The hinged knee guard on a toy robot's left leg is a hollow shell in two halves. This is the half toward the other leg. x runs inboard from the seam; y (toward the foot) and z (up) start at the guard's pivot.

- Pivot: 4 mm studs reaching x = 5.2, on a fin 4.2 mm thick that stands between the halves.
- The guard swings from 17° down to 64° up. At its lower end it lies on the thigh's armour and takes the push of a child's palm.
- A translucent cap 8.8 mm wide lies along the top, from y = −30 to −3. It has a 2.4 mm thick keel on the seam, with a window about 5 × 1.7 mm at y = −13.7 to −8.7, z = 9.7 to 11.4. The cap must not come off.
- The shin's cheeks stand at x = 11, or 7.6 beyond y = 3.5.
- The other half has a screw boss 4.8 mm across, whose tip reaches x = 2.5. It takes a thread-forming screw 2.3 × 8 mm with a 4.4 mm head.
- Yellow, smooth to the hand, 50,000 a year.

Pivot and cap both have to be caught between two halves, so every inner feature stands along x and the mould opens that way. The material is yellow ABS with 1.6 mm walls, and the half is 7 mm deep.

An 8 mm boss with a 4.2 mm bore takes the stud, and a slot 2.4 mm deep from the seam clears the fin. A small bar passes through the window in the cap's keel. Closing the halves locks the cap without a screw of its own.

One screw near the free end, at y = −20.7, z = 9.4, closes the halves, and the pivot's stud keeps the other end in line. Its head sits in a 4.8 mm well, 4 mm from the seam, on a 1.5 mm floor. Under that floor a recess takes the tip of the other half's boss and lines the halves up. The head faces the other leg, where it is least seen.

The part in CadQuery (millimetres):

```python
"""Guard inner left. x = 0 is the seam; the guard's pivot stands at y = 41.5, z = 50.5."""

import math
import cadquery as cq

WALL = 1.6
DRAFT, FINE_DRAFT, SHUT_DRAFT = 1, 0.5, 3  # walls; ribs and bosses; openings where steel shuts on steel
LINE_W = 0.5
LINE_DEPTH = 0.3
EDGE_R = 0.7
PLAY = 0.2
CLEAR_D = 2.6
BOSS_D = 4.8
WELL_D = 4.8
SEAT_FLOOR = 1.5  # the floor under a screw head
GUARD_PIVOT = (41.5, 50.5)
FIN_HALF = 2.1
GUARD_HALF, CAP_HALF = 7, 4.4
TRUNNION_D = 4
GUARD = ([(11.4, 66), (11.4, 61.8), (16.8, 55.2, 1.5), (28.8, 53.2), (34, 47.8), (37.6, 45.1), (44.6, 45.6, 1.5), (47, 50.7, 1.5), (44, 59.2, 1.5), (40.2, 61.4), (34.6, 66.4, 9)], GUARD_HALF,
         [((5.6, 12, 66), (5.6, 33, 66), (7, 25, 60.4)), ((5, 36, 65), (5, 45, 58), (7, 40.5, 56)), ((5.4, 11.4, 62), (5.4, 16.6, 55.4), (7, 15.6, 60))])
GUARD_ROOM = ([(11.4, 66), (11.4, 61.8), (16.8, 55.2), (28.8, 53.2), (37.4, 45.1), (44.6, 45.6), (47, 50.7), (44, 58.6), (33.5, 66)], GUARD_HALF, GUARD[2])
CAP_NOTCH = [(10, 63.4), (15, 63.4), (33, 63.6), (37, 61.3), (41, 65.6), (36, 68), (10, 68)]
CAP_KEY = [(27.8, 60.2), (32.8, 60.2), (32.8, 61.9), (27.8, 61.9)]
FIN_SLOT = [(38.2, 44), (36.4, 50), (36.4, 62), (41, 65), (49, 60), (49, 44)]
GUARD_SCREW, GUARD_SEAT, GUARD_LINE = (20.8, 59.9), 4, [(26.8, 66.5), (29.2, 60)]
GUARD_TUBE = [(17.2, 54), (24.4, 54), (24.4, 63.4, 3.4), (17.2, 63.4, 3.4)]
FAR = 400


def outline(corners, height, inset=0.0):
    """The turns of an outline through corners (u, v) or (u, v, radius), drawn in by inset: one point each, or three on an arc."""
    if sum(a[0] * b[1] - b[0] * a[1] for a, b in zip(corners, [*corners[1:], corners[0]])) < 0:
        corners = corners[::-1]
    points, turns = [cq.Vector(*c[:2]) for c in corners], []
    for k, corner in enumerate(points):
        u, v = (corner - points[k - 1]).normalized(), (points[(k + 1) % len(points)] - corner).normalized()
        point = corner + cq.Vector(-u.y - v.y, u.x + v.x) * (inset / (1 + u.dot(v)))
        angle = math.atan2(u.cross(v).z, u.dot(v))
        radius = corners[k][2] - math.copysign(1, angle) * inset if len(corners[k]) > 2 else 0
        if radius < 0.4:
            turn = [point]
        else:
            run, sag = radius * math.tan(abs(angle) / 2), radius / math.cos(angle / 2) - radius
            turn = [point - u * run, point + (v - u).normalized() * sag, point + v * run]
        turns.append([cq.Vector(height, p.x, p.y) for p in turn])
    return turns


def flat(turns):
    """The face within an outline."""
    edges = []
    for turn, following in zip(turns, [*turns[1:], turns[0]]):
        if len(turn) == 3:
            edges.append(cq.Edge.makeThreePointArc(*turn))
        edges.append(cq.Edge.makeLine(turn[-1], following[0]))
    return cq.Face.makeFromWires(cq.Wire.assembleEdges(edges))


def band(path, width):
    """The outline of a strip along a path."""
    points, left, right = [cq.Vector(*p) for p in path], [], []
    ways = [(b - a).normalized() for a, b in zip(points, points[1:])]
    for point, u, v in zip(points, [ways[0], *ways], [*ways, ways[-1]]):
        across = cq.Vector(-u.y - v.y, u.x + v.x) * (width / 2 / (1 + u.dot(v)))
        left.append((point + across).toTuple()[:2])
        right.append((point - across).toTuple()[:2])
    return left + right[::-1]


def pulled(corners, start, end, draft=DRAFT, inset=0.0):
    """An outline extruded between two heights over the seam; it narrows by the draft, or widens if that is negative."""
    low = outline(corners, start, inset)
    high = outline(corners, end, inset + (end - start) * math.tan(math.radians(draft)))
    faces = [flat(low), flat(high)]
    for k, (a, b) in enumerate(zip(low, high)):
        flank = [low[k - 1][-1], a[0], b[0], high[k - 1][-1]]
        faces.append(cq.Face.makeFromWires(cq.Wire.makePolygon(flank, close=True)))
        if len(a) == 3:
            # a rounded corner is part of a cone
            centre = cq.Edge.makeThreePointArc(*a).arcCenter()
            top = centre + cq.Vector(end - start, 0, 0)
            angle = math.degrees((a[0] - centre).getAngle(a[2] - centre))
            section = cq.Wire.makePolygon([a[0], b[0], top, centre], close=True)
            wedge = cq.Solid.revolve(section, [], angle, centre, top)
            faces += [f for f in wedge.Faces() if f.geomType() == "CONE"]
    return cq.Workplane(obj=cq.Solid.makeSolid(cq.Shell.makeShell(faces)))


def post(at, diameter, start, end, draft=FINE_DRAFT):
    """A round boss or hole of that diameter at its start."""
    base, way, length = cq.Vector(start, *at), cq.Vector(1, 0, 0), end - start
    if not draft:
        return cq.Workplane(obj=cq.Solid.makeCylinder(diameter / 2, length, base, way))
    tip = diameter / 2 - length * math.tan(math.radians(draft))
    return cq.Workplane(obj=cq.Solid.makeCone(diameter / 2, tip, length, base, way))


def beyond(origin, normal):
    """All that lies on the positive side of a plane."""
    return cq.Workplane(cq.Plane(origin=origin, normal=normal)).rect(2 * FAR, 2 * FAR).extrude(FAR)


def faceted(block, wall=0.0, start=0.0):
    """A drafted extrusion with facets, each cut through three points; with a wall, the room inside it."""
    corners, height, facets = block
    solid = pulled(corners, start, height - wall, DRAFT, wall)
    for facet in facets:
        p, q, r = (cq.Vector(*point) for point in facet)
        normal = (q - p).cross(r - p).normalized()
        normal = normal * math.copysign(1, normal.x)
        solid = solid.cut(beyond(p - normal * wall, normal))
    return solid


def blended(block, radius=EDGE_R):
    """A faceted block with all its outer edges rounded."""
    core = faceted(block, radius, -1).solids().val()
    skin = max(core.shell([], radius).Shells(), key=lambda s: s.Area())
    return cq.Workplane(obj=cq.Solid.makeSolid(skin)).cut(beyond(cq.Vector(0, 0, 0), cq.Vector(-1, 0, 0)))


def sunk(corners, block, depth=LINE_DEPTH, start=0.0):
    """A panel or line sunk evenly into a faceted skin."""
    return pulled(corners, start, block[1] + 1, 0).cut(faceted(block, depth))


def guard_half(inside):
    """A half shell: the skin less the room, in which bosses and ribs are left standing."""
    socket = post(GUARD_PIVOT, TRUNNION_D + 4, FIN_HALF + 0.3, GUARD_HALF, draft=0)
    air = (
        faceted(GUARD_ROOM, WALL)
        .union(pulled(CAP_NOTCH, 0, CAP_HALF + 0.1, draft=SHUT_DRAFT))
        .union(pulled(FIN_SLOT, 0, FIN_HALF + 0.3, draft=SHUT_DRAFT))
    )
    for feature in [socket, pulled(CAP_KEY, 0, GUARD_HALF, draft=-FINE_DRAFT), *inside]:
        air = air.cut(feature)
    return (
        blended(GUARD)
        .cut(air)
        .cut(post(GUARD_PIVOT, TRUNNION_D + PLAY, 0, GUARD_HALF - WALL, draft=0))
        .cut(sunk(band(GUARD_LINE, LINE_W), GUARD, start=CAP_HALF + 1.2))
    )


def make_guard_inner_left():
    tip = GUARD_SEAT - SEAT_FLOOR
    return (
        guard_half([pulled(GUARD_TUBE, 0, GUARD_HALF, draft=-FINE_DRAFT)])
        # the well for the screw's head
        .cut(post(GUARD_SCREW, WELL_D, GUARD_SEAT, GUARD_HALF, -FINE_DRAFT))
        # the recess for the boss's tip, and the clearance hole above it
        .cut(post(GUARD_SCREW, BOSS_D + 0.25, 0, tip))
        .cut(post(GUARD_SCREW, CLEAR_D, tip, GUARD_SEAT, 0))
    )


result = make_guard_inner_left()
```
